A reception robot must notice a stair edge before its castor gets there. Small infrared sensors look out at a slant under toes and heels, and each needs a mount under the foot's steel plate.

Datum: underside of the plate, midway between the mount's two screws; x along the screws, y away from the edge being watched, z up.

- Plate: 10 mm thick, two clearance holes 14 mm apart, for 2.9 x 19 tapping screws from above.
- Sensor: base 26 x 10 x 2 mm, its length along x, two 2.9 x 9.5 tapping screws 18 mm apart.
- The middle of the sensor's seat must lie at y -1, z -29, and the sensor must look 53 degrees from the vertical, toward -y, so that its beam passes under the toe's edge.
- The floor is 55 mm below the plate; keep 15 mm off it.
- The sensor weighs 3 g. Indoor dust.
- 1,600 a year.

What counts here is an angle, and there is hardly any load. The part is a small block with screw holes in two directions. A straight-opening mould can't form both pairs, and milling would need a tilted second set-up. Printed in nylon powder, 1,600 a year need no tool, and the slanted face costs nothing extra.

The block is 28 x 14 mm and 34 mm high, which leaves 21 mm to the floor. One slanting cut through y -1, z -29 forms the seat, 28 mm wide and about 16 mm long, for the 26 x 10 mm base.

All four holes are 2.3 mm, so the tapping screws cut their own threads. The upper two are 10.5 mm deep; the plate's screws enter by 9 mm. The sensor's holes run square to the seat and come out at the back after 10 mm, more than the 7.5 mm that its screws use.

The part in build123d (millimetres):

```python
"""Drop holder."""

from build123d import *

FAR = 400
DROP_TILT = 53
DROP_PITCH = 18
HOLDER, HOLDER_SEAT, HOLDER_PITCH = (28, 14, 34), (-1, -29), 14  # the seat lies so low that the whole beam passes under the toe's edge
CORE = {2.5: 2.05, 2.9: 2.3, 3: 2.5, 3.5: 2.8, 4: 3.3, 5: 4.2, 6: 5, 8: 6.8}  # pilot holes and tap drills
UP = (Align.CENTER, Align.CENTER, Align.MIN)
DOWN = (Align.CENTER, Align.CENTER, Align.MAX)
X, Y, Z = Vector(1, 0, 0), Vector(0, 1, 0), Vector(0, 0, 1)


def rods(way, d, start, end, spots):
    """Round bars along X, Y or Z from start to end, through spots given by the other two coordinates."""
    k = [X, Y, Z].index(way)
    return [Solid.make_cylinder(d / 2, abs(end - start), Plane((*spot[:k], min(start, end), *spot[k:]), z_dir=way)) for spot in spots]


def drop_seat():
    return Pos(0, *HOLDER_SEAT) * Rot(-DROP_TILT, 0, 0) * Rot(0, 0, 90)


with BuildPart() as holder:
    Box(*HOLDER, align=DOWN)
    with Locations(drop_seat()):
        Box(FAR, FAR, FAR, align=DOWN, mode=Mode.SUBTRACT)
        with GridLocations(1, DROP_PITCH, 1, 2):
            Cylinder(CORE[2.9] / 2, HOLDER[1], align=UP, mode=Mode.SUBTRACT)
    add(rods(Z, CORE[2.9], -10.5, 0, [(way * HOLDER_PITCH / 2, 0) for way in (1, -1)]), mode=Mode.SUBTRACT)

result = holder.part
```
